Inside the tail cone of a V-tailed drone, one piece must hold both tail spars. Positions are from the cone's centreline, which is the thrust axis.

The spars are carbon tubes of 12 mm outside diameter. They lie in one cross-plane, rise 41° to left and right, and their lines meet on the axis. Each may start 12 mm out from it. At this station the shell's inside is nearly an ellipse, 100 wide, that reaches 57 above the axis and 44 below, narrowing aft by 6° a side.

An equipment tray slides in from the front. Its 14 × 3 mm tongue, 17 mm below the axis, enters 7 mm and needs support. Three 4 mm motor leads must pass through; the servo leads leave the cone just ahead of the piece.

At 100 km/h each tail panel can load its spar with 55 N, 330 mm out from the axis. Weight this far aft hurts the balance. Yearly need: 60.

Two angled sockets, a tapered rim and a pocket in one piece would need several set-ups to machine. Printed in PA12 they cost nothing extra, and 60 a year justify no mould.

The moment at the shell is 55 N × 277 mm = 15 N·m. Each socket grips its spar over about 40 mm, so the couple is near 560 N, low for nylon on a 12 mm tube. The sockets are 18 mm across with 12.2 mm bores, which leaves 2.9 mm of wall and room for epoxy. The core between the bores stays solid and passes load from one panel to the other.

A rim 20 mm long and 2.5 mm thick follows the shell's taper and is bonded to it. Below the sockets a 4 mm post joins the core to the rim. It widens to 20 mm round a pocket 7.5 mm deep for the tongue. The rest is open, for leads and low weight.

The model, in CadQuery:

```python
"""Tail bulkhead.

x runs aft from the drone's front tip, y to the right and z up from the floor: the thrust axis is at z = 324, the spars at x = 1686.
"""

import math
import cadquery as cq

LEFT, RIGHT = -1, 1
BOND = 0.12  # epoxy line between a skin and what it covers
PLY = 3
AXIS_Z = 324  # thrust line
FUSELAGE = [  # x, half width, bottom, top, widest line, fullness above, fullness below
    (34, 35, 289, 359, AXIS_Z, 2, 2),
    (70, 53, 277, 382, 326, 2.05, 2.1),
    (120, 72, 265, 408, 331, 2.1, 2.3),
    (200, 93, 253, 439, 343, 2.15, 2.6),
    (300, 110, 246, 464, 364, 2.2, 2.9),
    (400, 120, 243, 481, 388, 2.3, 3.2),
    (510, 124, 243, 492, 406, 2.5, 3.6),
    (650, 124, 245, 496, 412, 2.5, 3.6),
    (800, 124, 248, 490, 412, 2.5, 3.6),
    (950, 122, 253, 476, 406, 2.5, 3.6),
    (1100, 110, 257, 458, 386, 2.5, 3.2),
    (1280, 91, 262, 436, 361, 2.4, 2.9),
    (1480, 72, 269, 412, 340, 2.2, 2.4),
    (1650, 55, 277, 388, 330, 2.1, 2.2),
    (1815, 37, 287, 361, AXIS_Z, 2, 2),
]
FLANK_LEAN, SEAM_LEAN = 0.03, 0.024  # mm a mm: draft of the fuselage's lower flanks, and of its left and right halves from the seam between them
SHELL = 1.1  # wall
TAIL_ANGLE = 41
TAIL_SPAR_X, TAIL_SPAR, TAIL_SPAR_Y = 1686, (12, 10), (12, 528)
CONE_TRAY_Z = 307
CONE_TRAY_TONGUE = (14, 7)
FAR = 600


def fairing_curve(column):
    """A natural cubic spline through one column of the fuselage's rows."""
    xs, vs = [r[0] for r in FUSELAGE], [r[column] for r in FUSELAGE]
    h = [b - a for a, b in zip(xs, xs[1:])]
    bend = [0.0] * len(xs)
    for _ in range(40):
        for i in range(1, len(xs) - 1):
            kink = 6 * ((vs[i + 1] - vs[i]) / h[i] - (vs[i] - vs[i - 1]) / h[i - 1])
            bend[i] = (kink - h[i - 1] * bend[i - 1] - h[i] * bend[i + 1]) / (2 * (h[i - 1] + h[i]))

    def value(x):
        i = sum(x > k for k in xs[1:-1])
        b = (x - xs[i]) / h[i]
        a = 1 - b
        return a * vs[i] + b * vs[i + 1] + ((a ** 3 - a) * bend[i] + (b ** 3 - b) * bend[i + 1]) * h[i] ** 2 / 6
    return value


FAIRING = [fairing_curve(c) for c in range(1, 7)]


def hull_point(x, angle):
    """The right side's skin at x, from the keel (-90) to the spine (90)."""
    half, bottom, top, mid, above, below = (curve(x) for curve in FAIRING)
    c, s = math.cos(math.radians(angle)), math.sin(math.radians(angle))
    n, high = (above, top - mid) if s > 0 else (below, mid - bottom)
    r = (abs(c) ** n + abs(s) ** n) ** (-1 / n)
    lean = FLANK_LEAN * high * r * max(-s, 0) * min(1, (n - 2) / 1.2)
    return cq.Vector(x, (half - lean) * r * c, mid + (high - SEAM_LEAN * half * r * abs(c)) * r * s)


def hull_normal(x, angle):
    along = hull_point(x + 1, angle) - hull_point(x - 1, angle)
    return (hull_point(x, angle + 0.1) - hull_point(x, angle - 0.1)).cross(along).normalized()


def hull_inside(x, angle, wall):
    n = hull_normal(x, angle)
    return hull_point(x, angle) - cq.Vector(0, n.y, n.z) * (wall / (n.y ** 2 + n.z ** 2))


def hull_section(x, wall):
    count = 20
    points = [hull_inside(x, 180 * k / count - 90, wall) for k in range(count + 1)]
    keel, spine = (points[1] - points[0]).Length, (points[-1] - points[-2]).Length
    return cq.Wire.assembleEdges([
        cq.Edge.makeSpline(
            [cq.Vector(x, side * p.y * (0 < k < count), p.z) for k, p in enumerate(points)],
            tangents=[cq.Vector(0, side, SEAM_LEAN) * keel, cq.Vector(0, -side, SEAM_LEAN) * spine],
            parameters=list(range(count + 1)),
            scale=False,
        )
        for side in (RIGHT, LEFT)
    ])


def hull(wall, x0, x1):
    """The fuselage's body between two stations, so far under its skin."""
    count = max(5, round((x1 - x0) / 36))
    sections = [hull_section(x0 + (x1 - x0) * k / count, wall) for k in range(count + 1)]
    return cq.Workplane(obj=cq.Solid.makeLoft(sections))


BULKHEAD_X = (TAIL_SPAR_X - 10, TAIL_SPAR_X + 10)

x0, x1 = BULKHEAD_X
room = hull(SHELL + BOND, x0 - 40, x1 + 40).intersect(
    cq.Workplane("YZ", origin=(x0, 0, AXIS_Z)).rect(2 * FAR, 2 * FAR).extrude(x1 - x0)
)
bulkhead = room.cut(hull(SHELL + BOND + 2.5, x0 - 40, x1 + 40))

lean = math.radians(TAIL_ANGLE)
sockets = [
    cq.Plane(origin=(TAIL_SPAR_X, 0, AXIS_Z), xDir=(1, 0, 0), normal=(0, side * math.cos(lean), math.sin(lean)))
    for side in (RIGHT, LEFT)
]
post = (
    cq.Workplane("XY", origin=(x0 + 0.5, 0, 250))
    .box(x1 - x0 - 1, 4, AXIS_Z - 250, centered=(False, True, False))
    .union(
        cq.Workplane("XY", origin=(x0 + 0.5, 0, CONE_TRAY_Z - 4.5))
        .box(x1 - x0 - 1, 20, AXIS_Z + 9 - (CONE_TRAY_Z - 4.5), centered=(False, True, False))
    )
)
for place in sockets:
    post = post.union(cq.Workplane(place).circle(TAIL_SPAR[0] / 2 + 3).extrude(70))
bulkhead = bulkhead.union(post.intersect(hull(SHELL + BOND + 1, x0 - 40, x1 + 40)))

for place in sockets:
    bulkhead = bulkhead.cut(
        cq.Workplane(place).workplane(offset=TAIL_SPAR_Y[0]).circle(TAIL_SPAR[0] / 2 + 0.1).extrude(70)
    )
bulkhead = bulkhead.cut(
    cq.Workplane("XY", origin=(x0, 0, CONE_TRAY_Z))
    .box(2 * CONE_TRAY_TONGUE[1] + 2, CONE_TRAY_TONGUE[0] + 0.4, PLY + 0.3)
)

result = bulkhead
```
